Design the enclosure for the wiring at the foot of a ball launcher's column. Datum: the column's axis on top of the base; y to the rear, z up.

- Below, it fits round a rib 1.5 mm high: a circle of radius 47.3 about (0, 3), joined to a box 68.6 wide that reaches y = −73.3.
- On top, at z = 47.7, lies a metal bracket with locating holes, 4.2 across, at (0, −55) and (0, 2). Four hexagon standoffs, 7 across flats, carry it and pass through at (±15.5, −62) and (±15.5, 0).
- At the rear, near y = 42 and z = 29: an 8 mm jack at x = −10.5 (thread 8 long, nut 4) and a 12 mm socket at x = 10.5.
- A push switch with a 7 mm bush sits on top at (26, 22).
- A lead leaves by a 6.5 mm bush at z = 6.5, 40° behind +x about (0, 3).
- Above z = 40, stay behind y = −76: a knob turns there.

Hand forces only, about 30 N. 2,000 a year; tools have no side cores.

The standoffs carry the bracket, so this is only a cover, and moulded ABS is enough. The plan follows the rib: a drum with a box in front, open below. The foot clears the rib by 0.2 mm a side, which centres it.

Walls are 2.5 mm. Behind the panel the jack's 8 mm thread then has 5.5 mm for its 4 mm nut. Above a foot 14 mm high the walls step in by 3 mm, and the drum is cut flat at the back so that both sockets seat squarely.

All walls lean 1° and the piece leaves a straight-opening mould. The four 8.6 mm standoff holes, the 7.2 mm switch hole and two 4 mm pegs for the bracket lie in the roof, along the mould's opening, so they are moulded. The jack, socket and lead holes run across it; they are drilled in a jig, 8.2, 12.2 and 6.5 mm.

The model, in OpenSCAD:

```openscad
// Low housing.

$fn = 96;

BASE_WALL = 2.3;
STANDOFF_L = 50;
STANDOFF_HOLE = 8.6;
HOUSING_H = STANDOFF_L - BASE_WALL;
HOUSING_WALL = 2.5;
HOUSING_STEP = 14;
HOUSING_LEDGE = 3;
DRUM_R = 47;
DRUM_Y = 3;
NOSE_W = 68;
NOSE_Y = -73;
// flat for the sockets at the back
PANEL_Y = 42;
PANEL_Z = 29;
PANEL_X = 10.5;
LEAD_ANGLE = 40;
LEAD_Z = 6.5;
GROMMET_D = 6.5;
BUTTON_AT = [26, 22];
PILLARS = [for (x = [-15.5, 15.5], y = [-62, 0]) [x, y]];  // the standoffs
BRACKET_PEGS = [[0, -55], [0, 2]];
BRACKET_PEG_D = 4;
DRAFT = 1;  // upright walls lean so that they leave the mould
EPS = 0.1;

function polar(radius, angle, centre = [0, 0]) = centre + radius * [cos(angle), sin(angle)];

function arc(centre, radius, from, to, steps = $fn / 8) =
    [for (k = [0 : steps]) polar(radius, from + (to - from) * k / steps, centre)];

// How far a drafted wall leans in over that height.
function lean(height, draft = DRAFT) = height * tan(draft);

// The low housing's plan: a drum with a box in front.
// Every inset gives the same number of points.
function keyhole(inset, panel = false) =
    let (
        drum = [0, DRUM_Y],
        neck = acos((NOSE_W / 2 + 5) / (DRUM_R + 5)),
        top = panel ? asin((PANEL_Y - 10 - DRUM_Y) / (DRUM_R - 10)) : 90,
        side = arc(drum, DRUM_R - inset, -neck, top, $fn / 2),
        half = concat(
            arc([NOSE_W / 2 - 5, NOSE_Y + 5], 5 - inset, -90, 0),
            arc(polar(DRUM_R + 5, -neck, drum), 5 + inset, 180, 180 - neck),
            [for (k = [1 : len(side) - 2]) side[k]],
            panel ? arc(polar(DRUM_R - 10, top, drum), 10 - inset, top, 90)
                  : [[0, DRUM_Y + DRUM_R - inset]]
        )
    )
    concat(half, [for (k = [len(half) - 1 : -1 : 0]) if (half[k].x > 0) [-half[k].x, half[k].y]]);

// The plan raised from z0 to z1, narrowed by the draft, with its top edge rounded.
module prism(inset, z0, z1, round = 0, panel = false) {
    steps = $fn / 8;
    axis = inset + lean(z1 - round - z0) + round / cos(DRAFT);
    levels = concat(
        [[inset, z0]],
        round > 0
            ? [for (k = [0 : steps])
                let (a = DRAFT + (90 - DRAFT) * k / steps)
                [axis - round * cos(a), z1 - round + round * sin(a)]]
            : [[inset + lean(z1 - z0), z1]]
    );
    n = len(keyhole(inset, panel));
    last = len(levels) - 1;
    polyhedron(
        points = [for (l = levels) for (p = keyhole(l[0], panel)) [p.x, p.y, l[1]]],
        faces = concat(
            [[for (k = [0 : n - 1]) k]],
            [for (j = [0 : last - 1]) for (k = [0 : n - 1])
                let (a = j * n + k, b = j * n + (k + 1) % n)
                each [[a, a + n, b + n], [a, b + n, b]]],
            [[for (k = [n - 1 : -1 : 0]) last * n + k]]
        ),
        convexity = 6
    );
}

// A round boss or cored hole, d across at z0.
module boss(at, d, z0, z1, draft = 0) {
    translate([at.x, at.y, z0])
        cylinder(r1 = d / 2, r2 = d / 2 - lean(z1 - z0, draft), h = z1 - z0);
}

// A hole drilled square to a drafted wall that faces that angle.
module drill(at, angle, d, depth) {
    translate(at)
        rotate([90 + DRAFT, 0, angle - 90])
            translate([0, 0, -0.4])
                cylinder(d = d, h = depth + 0.4);
}

PANEL_FACE = PANEL_Y - lean(PANEL_Z - HOUSING_STEP);
LEAD_XY = polar(DRUM_R + HOUSING_LEDGE - lean(LEAD_Z), LEAD_ANGLE, [0, DRUM_Y]);

module housing_holes() {
    // jack
    drill([-PANEL_X, PANEL_FACE, PANEL_Z], 90, 8.2, HOUSING_WALL + 0.5);
    // control
    drill([PANEL_X, PANEL_FACE, PANEL_Z], 90, 12.2, HOUSING_WALL + 0.5);
    // lead
    drill([LEAD_XY.x, LEAD_XY.y, LEAD_Z], LEAD_ANGLE, GROMMET_D, HOUSING_WALL + 0.5);
}

module housing_body(inset, z0) {
    step = HOUSING_STEP - inset;
    prism(inset - HOUSING_LEDGE, z0, step, round = inset == 0 ? 1.8 : 0);
    prism(inset - lean(EPS), step - EPS, HOUSING_H - inset, round = 3.5 - inset, panel = true);
}

module housing_moulding() {
    difference() {
        housing_body(0, 0);
        housing_body(HOUSING_WALL, -0.5);
        for (at = PILLARS)
            boss(at, STANDOFF_HOLE, HOUSING_H - HOUSING_WALL - 1, HOUSING_H + 1);
        boss(BUTTON_AT, 7.2, HOUSING_H - HOUSING_WALL - 1, HOUSING_H + 1);
    }
    for (at = BRACKET_PEGS)
        boss(at, BRACKET_PEG_D + 2 * lean(EPS, 5), HOUSING_H - EPS, HOUSING_H + 2.5, 5);
}

difference() {
    housing_moulding();
    housing_holes();
}
```
